- Electrical connection between the last cells of two neighbouring rows in a battery module.
- Datum: midway between two aluminium cell poles, each 16 across with a flat top. Their centres are at ±26 and their tops are level.
- It is laser welded to both poles from above; the welder must be able to find each pole's centre.
- 50 A continuous, at no more than 2.3 A/mm².
- The rows are clamped separately and move slightly against each other as cells swell and warm. The welds must not carry that movement rigidly.
- Sealed, dry housing; cells up to about 60 °C.
- 100,000 a year.

Welding to aluminium poles calls for aluminium, and the soft conductor grade 1350 carries current well. A strip 24 mm wide and 1.52 mm thick has 36 mm². At its narrowest, beside a 4 mm hole, 20 x 1.52 mm is left, so 50 A makes 1.6 A/mm².

Those holes sit over the pole centres and show the welder where the poles are. The ends run 11 mm past the centres, which covers the full 16 mm pole with 3 mm to spare; total length is 74 mm.

A flat strip would pass every movement of the rows straight into the welds. I therefore raise a hump, 3 mm high and 14 mm long at its foot, in the middle. It bends a little when the poles shift. The blank is punched with its holes and the hump is formed on a multi-slide, which suits 100,000 a year.

The part in CadQuery (millimetres):

```python
"""Cross link."""

import cadquery as cq

THICK = 1.52
ROW_Y = 81
POLE_Y = 55
INNER_Y = ROW_Y - POLE_Y
LINK_W, LINK_END, LINK_HUMP, HUMP_FOOT_X, HUMP_TOP_X, SIGHT_HOLE = 24, 11, 3, 7, 3, 4

span = 2 * INNER_Y

end, low, high = span / 2 + LINK_END, THICK / 2, THICK / 2 + LINK_HUMP

# Sideways shift of the bend corners on either face of the sheet
run = HUMP_FOOT_X - HUMP_TOP_X
slope_length = (run**2 + LINK_HUMP**2) ** 0.5
shift = THICK / 2 * (slope_length - run) / LINK_HUMP

underside = [
    (-end, 0),
    (-HUMP_FOOT_X + shift, 0),
    (-HUMP_TOP_X + shift, LINK_HUMP),
    (HUMP_TOP_X - shift, LINK_HUMP),
    (HUMP_FOOT_X - shift, 0),
    (end, 0),
]
topside = [
    (end, THICK),
    (HUMP_FOOT_X + shift, THICK),
    (HUMP_TOP_X + shift, LINK_HUMP + THICK),
    (-HUMP_TOP_X - shift, LINK_HUMP + THICK),
    (-HUMP_FOOT_X - shift, THICK),
    (-end, THICK),
]

# Bent sheet, with the outside of the bends rounded first, then the inside
part = (
    cq.Workplane("XZ")
    .polyline(underside + topside)
    .close()
    .extrude(LINK_W / 2, both=True)
)
part = (
    part.edges("|Y")
    .filter(lambda e: HUMP_TOP_X < abs(e.Center().x) < HUMP_FOOT_X)
    .fillet(2 * THICK)
)
part = (
    part.edges("|Y")
    .filter(lambda e: low < e.Center().z < high and abs(e.Center().x) < span / 2)
    .fillet(THICK)
)

sight_holes = (
    cq.Workplane("XY")
    .pushPoints([(-span / 2, 0), (span / 2, 0)])
    .circle(SIGHT_HOLE / 2)
    .extrude(10, both=True)
)

result = part.cut(sight_holes)
```
